Upper shell of an RC car servo. It hangs in the car's tray and holds the output shaft. In mm, z from the servo's underside, x from mid-length; axes on y = 0.
- Tray: face z 41.3, opening 67 × 31; 5.5 spacers on 75 × 18, their holes open to the ends by 3.3 slots.
- Lower case: seam z 36; lip 62.2 × 26.6 to z 38; 1.56 notches at x -10.4; 1 mm seal ring round the lip.
- Four 2.5 screws from below, 58 × 22, tips z 45.1.
- x -18.6: bearing 14 × 4 from z 51; 1.2 seal ring on a 6.8 neck above it; 7.9 spline exposed from z 57.8; wheel 24.8 across to z 45.6.
- x -2.15 and 12.25: 7 mm pin seats, flanges at z 50.15; pins to z 53.
- Gear at x -2.15: 23.5 across to z 49.6. Gear at x 12.25: 24.2 across to z 39.1, 15 to z 45.6, 7.7 to z 49.6.
- 4 mm stop pin to z 49.6, sweeping the -x side, stopped at x -18.6, y ±7.6: 491 N.
- Label 13.8 × 15 on the roof, at x 8.4, y -3.8.
- Bearing up to 576 N; tray 3.73 N m.
- Mud, fuel, -10 to 60 °C.
- 20,000 yearly.

Bearing, pins, stops and tray all meet in this one part, so it is a single moulding in PA6-GF30, which is stiff and withstands fuel. The mould parts at the underside of the ears, and the walls draft 0.5° both ways from there.

Side walls are about 1.65 mm. The roof is 1.6 mm, with 0.7 mm more under its pads and 1 mm more under the label's plateau. The groove between them crosses the pin seat at x -2.15 and leaves only 0.85 mm there. The ears are 3.2 mm thick, with a rib 2.8 wide and 1.7 high along their middle.

The bearing slides into a 14.03 mm bore with 0.25 mm of end room, so closing the case loads no ball. Its shoulder touches only the outer ring.

The hollow clears the lip by 0.05 mm a side across the width but 0.25 mm at each end. Two 1.5 mm tenons in the notches set the length instead, close to the gear axes, where shrinkage moves them least.

Two lugs hang from the roof for the stop pin. Each has a cradle of the pin's own radius, because a flat face would meet it on a line.

The model, in CadQuery:

```python
"""Top case."""

import math
import cadquery as cq

LENGTH, WIDTH, CORNER = 66, 30, 2.3
DRAFT = 0.5
SEAM_Z = 36
STEP_Z = 48
ROOF_Z = 53.5
BOSS_Z = 57.8
SEAM_GAP = 0.1
EDGE_R = 0.3
BLEND_R = 0.5
STEP_L = 6.6
STEP_X = LENGTH / 2 - STEP_L
EAR_Z, EAR_T, EAR_SPAN = 41.3, 3.2, 83.2
EAR_HOLE, EAR_SLOT, EAR_PITCH = 5.5, 3.3, (75, 18)  # 1:5 servo tray, four screws with spacers
EAR_RIB_W, EAR_RIB_H = 2.8, 1.7
PAD_INSET, PAD_H, PAD_R = 1, 0.7, 1.3
PLATEAU_X, PLATEAU_Y, RAMP_X = (-4.4, 25), (-13.7, 5.7), 20.5
PLATEAU_H, PLATEAU_R, PLATEAU_LEAN, PLATEAU_GAP = 1, 2, 10, 0.7
OUTPUT_X, BOSS_D, CROWN_D, CROWN_H, SHAFT_HOLE = -18.6, 17.6, 14, 0.15, 8.2
WALL = 1.8
TOP_WALL = 1.6
ROOT_R = 0.4
LEAD_IN = 0.3
PLASTIC_PRESS = 0.06
PLAY = 0.1
ROOM = 0.25
LIP, GEAR_ROOM, LIP_R, LIP_T, LIP_H = (62.2, 26.6), (62.7, 26.7), 1.5, 1.1, 2
TENON_X = -10.4
TENON_W = 1.5
LIP_Z = SEAM_Z + LIP_H
SCREW_PITCH = (58, 22)
SCREW_PILOT = 2.2
TOP_POST_R = 2.4


class Teeth:
    def __init__(self, module, count, shift, backlash):
        self.module = module
        self.count = count
        self.shift = shift
        self.backlash = backlash

    @property
    def pitch_d(self):
        return self.module * self.count


MOTOR_PINION, WHEEL_1 = Teeth(0.4, 12, 0.4, 0.02), Teeth(0.4, 60, -0.4, 0.07)
PINION_3, OUTPUT_WHEEL = Teeth(0.7, 13, 0.3, 0.02), Teeth(0.7, 34, -0.3, 0.03)
WHEEL_1_W = 1.6
WHEEL_2_W = 2.2
WHEEL_3_W = 3.5
OUTPUT_W = 6
GEAR_1_Z = 34.8
GEAR_GAP = 0.5
END_PLAY = 0.25
PIN_D = 3
PIN_TOP_Z = 53
PIN_FLOAT = 0.35
SEAT_D = 7
SEAT_L = 2.4
SEAT_FLANGE_T = 0.3
SEAT_BOSS_D = 10.4
CENTRE_X = OUTPUT_X + (OUTPUT_WHEEL.pitch_d + PINION_3.pitch_d) / 2
MOTOR_X = CENTRE_X + (WHEEL_1.pitch_d + MOTOR_PINION.pitch_d) / 2
GEAR_2_Z = GEAR_1_Z + WHEEL_1_W + GEAR_GAP
GEAR_3_Z = GEAR_2_Z + WHEEL_2_W + GEAR_GAP
HAT_Z = GEAR_3_Z + OUTPUT_W
WHEEL_3_Z = HAT_Z + GEAR_GAP
STACK_Z = WHEEL_3_Z + WHEEL_3_W
TOP_SEAT_Z = STACK_Z + END_PLAY + SEAT_FLANGE_T
BEARING_BORE = 8
BEARING_D = 14
BEARING_W = 4
BEARING_Z = 51
BEARING_SLIP = 0.03
SHIELD_SINK = 0.2
BEARING_MOUTH_Z = 50.5
SEAL_BORE = 8.8
SEAL_TOP_Z = 57
STOP_R = 7.6
STOP_LUG_T = 5
STOP_LUG_Y = 6.2
STOP_LUG_Z = 46.2
STOP_CRADLE = 1.4
LUG_CORE, LUG_CORE_Y = (2.4, 2.6), 11.8
STOP_PIN_D = 4
SIDES = (-1, 1)


def lean(height, angle=DRAFT):
    return height * math.tan(math.radians(angle))


def corners(pitch):
    return [(i * pitch[0] / 2, j * pitch[1] / 2) for i in SIDES for j in SIDES]


def grown(size, by):
    return tuple(s + 2 * by for s in size)


def slab(size, radius, z0, z1, at=(0, 0), taper=DRAFT, edge=0):
    """A rounded block, full size at z0, that narrows toward z1; edge rounds its far rim."""
    up = z1 > z0
    plan = cq.Sketch().rect(*size)
    if radius:
        plan = plan.vertices().fillet(radius)
    base = cq.Plane((at[0], at[1], z0), (1, 0, 0), (0, 0, 1 if up else -1))
    block = cq.Workplane(base).placeSketch(plan).extrude(abs(z1 - z0), taper=taper)
    if edge:
        block = block.edges(">Z" if up else "<Z").fillet(edge)
    return block


def turned(outline, at=(0, 0)):
    """A body of revolution about an upright axis, from its (radius, z) outline."""
    return cq.Workplane("XZ", origin=(at[0], at[1], 0)).polyline(outline).close().revolve(360, (0, 0), (0, 1))


def edged(outline):
    """Breaks those corners of a (radius, z) outline that carry a chamfer as a third figure."""
    points = []
    for k, (r, z, *size) in enumerate(outline):
        if not size:
            points.append((r, z))
            continue
        for nr, nz, *_ in (outline[k - 1], outline[(k + 1) % len(outline)]):
            share = size[0] / math.hypot(nr - r, nz - z)
            points.append((r + (nr - r) * share, z + (nz - z) * share))
    return points


def post(d, z0, z1, at=(0, 0), taper=DRAFT):
    """A round post, d across at z0, that narrows toward z1."""
    return turned([(0, z0), (d / 2, z0), (d / 2 - lean(abs(z1 - z0), taper), z1), (0, z1)], at)


def bore(d, z0, z1, at=(0, 0), taper=0):
    """The room of a hole with a lead-in at z0."""
    way = math.copysign(1, z1 - z0)
    return turned([(0, z0), (d / 2 + LEAD_IN, z0), (d / 2, z0 + way * LEAD_IN), (d / 2 - lean(abs(z1 - z0), taper), z1), (0, z1)], at)


def seat_room(z, end_z, x):
    """The hole for a pin seat, which enters at z, and behind it the pocket for the pin's end."""
    way, hole, pocket, edge = math.copysign(1, end_z - z), (SEAT_D - PLASTIC_PRESS) / 2, PIN_D / 2 + PLAY, LEAD_IN / 2
    floor_z = z + way * (SEAT_L + PLAY)
    return turned(edged([(0, z), (hole + edge, z), (hole, z + way * edge), (hole, floor_z, LEAD_IN), (pocket, floor_z), (pocket, end_z, LEAD_IN), (0, end_z)]), (x, 0))


def corner_posts(radius, z0, z1):
    """Four drafted blocks that fill the corners round the case screws and reach radius beyond them at z0."""
    return [slab((3 * radius, 3 * radius), radius, z0, z1, at=[v + math.copysign(radius / 2, v) for v in screw]) for screw in corners(SCREW_PITCH)]


def roof_pad():
    """The L-shaped pad that wraps round the label plateau."""
    x0, x1, y1 = PAD_INSET - LENGTH / 2, STEP_X - PAD_INSET, WIDTH / 2 - PAD_INSET
    xn, yn = PLATEAU_X[0] - PLATEAU_GAP, PLATEAU_Y[1] + PLATEAU_GAP
    inner = cq.selectors.NearestToPointSelector((xn, yn, ROOF_Z))
    return (
        cq.Workplane("XY", origin=(0, 0, ROOF_Z))
        .polyline([(x0, -y1), (xn, -y1), (xn, yn), (x1, yn), (x1, y1), (x0, y1)])
        .close()
        .extrude(PAD_H)
        .edges("|Z").edges(-inner).fillet(PAD_R)
        .edges("|Z").edges(inner).fillet(PLATEAU_R + PLATEAU_GAP)
        .edges(">Z").fillet(EDGE_R)
    )


def ear_blends():
    """The end walls run into the ears with a radius."""
    ear_top = EAR_Z + EAR_T
    foot = cq.selectors.BoxSelector((-LENGTH / 2 - 1, -WIDTH / 2 - 1, ear_top - 0.1), (LENGTH / 2 + 1, WIDTH / 2 + 1, ear_top + 0.1))
    return (
        slab((LENGTH, WIDTH), CORNER, EAR_Z, STEP_Z - TOP_WALL)
        .union(slab((EAR_SPAN, 2 * WIDTH), 0, EAR_Z, ear_top, taper=0))
        .edges(foot).fillet(BLEND_R)
        .intersect(slab((EAR_SPAN - CORNER, WIDTH - EDGE_R), 0, EAR_Z, STEP_Z))
    )


def ear_ribs():
    """One rib runs over both ears, bevelled at its tips."""
    ear_top, tip = EAR_Z + EAR_T, EAR_SPAN / 2 - lean(EAR_T)
    return (
        cq.Workplane("XZ")
        .polyline([(-tip, ear_top), (tip, ear_top), (tip - EAR_RIB_H, ear_top + EAR_RIB_H), (EAR_RIB_H - tip, ear_top + EAR_RIB_H)])
        .close()
        .extrude(EAR_RIB_W / 2, both=True)
        .edges("|X and >Z").fillet(EDGE_R)
    )


def plateau():
    """The raised field under the label, which ramps down toward the step."""
    (x0, x1), (y0, y1) = PLATEAU_X, PLATEAU_Y
    plan = (
        cq.Sketch()
        .rect(STEP_X - x0, y1 - y0)
        .vertices("<X and >Y").fillet(PLATEAU_R)
        .reset()
        .vertices("<X and <Y").fillet(PLATEAU_R / 2)
    )
    ramp = (
        cq.Workplane("XZ")
        .polyline([(OUTPUT_X, ROOF_Z), (x1, ROOF_Z), (RAMP_X, ROOF_Z + PLATEAU_H), (OUTPUT_X, ROOF_Z + PLATEAU_H)])
        .close()
        .extrude(WIDTH, both=True)
    )
    return (
        cq.Workplane("XY", origin=((x0 + STEP_X) / 2, (y0 + y1) / 2, ROOF_Z))
        .placeSketch(plan)
        .extrude(PLATEAU_H, taper=PLATEAU_LEAN)
        .intersect(ramp)
    )


def gear_room():
    """The hollow of the top case."""
    mouth_z, ceiling, radius = SEAM_Z + SEAM_GAP, ROOF_Z - TOP_WALL, LIP_R + PLAY
    lug_x = OUTPUT_X + STOP_PIN_D / 2 - STOP_CRADLE + STOP_LUG_T / 2
    lug_l = WIDTH / 2 - STOP_LUG_Y
    tenon = grown((TENON_W, 2 * LIP_T), lean(ceiling - SEAM_Z - LIP_H / 2))
    room = slab(GEAR_ROOM, radius, LIP_Z, STEP_Z - TOP_WALL, edge=ROOT_R)
    room = room.union(slab((GEAR_ROOM[0] - STEP_L, GEAR_ROOM[1]), radius, LIP_Z, ceiling, at=(-STEP_L / 2, 0)))
    # screw posts, bearing boss, pin bosses and the two stop lugs hang from the ceiling
    for corner_post in corner_posts(TOP_POST_R + lean(ROOF_Z - LIP_Z), ROOF_Z, LIP_Z):
        room = room.cut(corner_post)
    room = room.cut(post(BEARING_D + 2 * WALL, ceiling, BEARING_MOUTH_Z, (OUTPUT_X, 0)))
    for x in (CENTRE_X, MOTOR_X):
        room = room.cut(post(SEAT_BOSS_D, ceiling, TOP_SEAT_Z, (x, 0)))
    for side in SIDES:
        room = room.cut(slab((STOP_LUG_T, lug_l), 0, ceiling, STOP_LUG_Z, at=(lug_x, side * (WIDTH - lug_l) / 2)))
    room = room.edges(">Z").fillet(ROOT_R)
    # each lug is cored out and has a cradle that spreads the stop pin's load; register for the lip, with the two tenons
    for side in SIDES:
        room = room.union(slab(LUG_CORE, ROOT_R, STOP_LUG_Z, ceiling, at=(lug_x, side * LUG_CORE_Y)))
        room = room.union(post(STOP_PIN_D, STOP_LUG_Z, TOP_SEAT_Z, (OUTPUT_X, side * STOP_R), taper=0))
    room = room.union(slab(GEAR_ROOM, radius, mouth_z, LIP_Z, taper=0))
    for side in SIDES:
        room = room.cut(slab(tenon, 0, ceiling, mouth_z + ROOM, at=(TENON_X, side * LIP[1] / 2)))
    return room


def bearing_room():
    """The way past the stop lugs, the bearing's seat with a shoulder for its outer ring alone, the seal's bore and the shaft's hole."""
    seat, seal, relief = (BEARING_D + BEARING_SLIP) / 2, SEAL_BORE / 2, (BEARING_BORE + BEARING_D) / 4
    mouth, shoulder_z = seat + LEAD_IN, BEARING_Z + BEARING_W + END_PLAY
    relief_z = shoulder_z + SHIELD_SINK
    return turned(edged([(0, STOP_LUG_Z), (mouth + lean(BEARING_MOUTH_Z - STOP_LUG_Z), STOP_LUG_Z), (mouth, BEARING_MOUTH_Z), (seat, BEARING_MOUTH_Z + LEAD_IN),
                         (seat, shoulder_z), (relief + SHIELD_SINK, shoulder_z), (relief, relief_z), (seal, relief_z, LEAD_IN), (seal, SEAL_TOP_Z),
                         (SHAFT_HOLE / 2, SEAL_TOP_Z), (SHAFT_HOLE / 2, BOSS_Z), (0, BOSS_Z)]), (OUTPUT_X, 0))


ear_top, rim_z = EAR_Z + EAR_T, BOSS_Z - CROWN_H
hole, boss = EAR_HOLE / 2, BOSS_D / 2

# skirt, step and tower, all drafted from the underside of the ears
case = (
    slab((LENGTH, WIDTH), CORNER, EAR_Z, SEAM_Z + SEAM_GAP)
    .union(slab((LENGTH, WIDTH), CORNER, EAR_Z, STEP_Z, edge=EDGE_R))
    .union(slab((LENGTH - STEP_L, WIDTH), CORNER, EAR_Z, ROOF_Z, at=(-STEP_L / 2, 0), edge=EDGE_R))
)

# ears with their ribs and open holes
case = case.union(slab((EAR_SPAN, WIDTH), CORNER, EAR_Z, ear_top)).union(ear_blends()).union(ear_ribs())
for x, y in corners(EAR_PITCH):
    case = case.cut(turned([(0, EAR_Z), (hole, EAR_Z), (hole + lean(EAR_T), ear_top - EDGE_R / 2), (hole + EDGE_R / 2, ear_top), (0, ear_top)], (x, y)))
    case = case.cut(slab((2 * EAR_HOLE, EAR_SLOT), 0, ear_top, EAR_Z, at=(x + math.copysign(EAR_HOLE, x), y)))

# raised pads and the output boss
case = (
    case.union(roof_pad())
    .union(plateau())
    .union(slab((2 * STEP_L, WIDTH - 2 * PAD_INSET), PAD_R, STEP_Z, STEP_Z + PAD_H, at=(STEP_X - PAD_INSET, 0), edge=EDGE_R))
    .union(turned([(0, ROOF_Z), (boss + lean(BOSS_Z - ROOF_Z, 2 * DRAFT), ROOF_Z), (boss, rim_z - CROWN_H), (boss - CROWN_H, rim_z),
                   (CROWN_D / 2, rim_z), (CROWN_D / 2, BOSS_Z), (0, BOSS_Z)], (OUTPUT_X, 0)))
)

# gear room, bearing seat, holes for the pin seats and screw pilots
case = case.cut(gear_room()).cut(bearing_room())
for x in (CENTRE_X, MOTOR_X):
    case = case.cut(seat_room(TOP_SEAT_Z, PIN_TOP_Z + PIN_FLOAT, x))
for x, y in corners(SCREW_PITCH):
    case = case.cut(bore(SCREW_PILOT, LIP_Z, (STEP_Z if x > 0 else ROOF_Z) - TOP_WALL, (x, y), DRAFT))

result = case
```
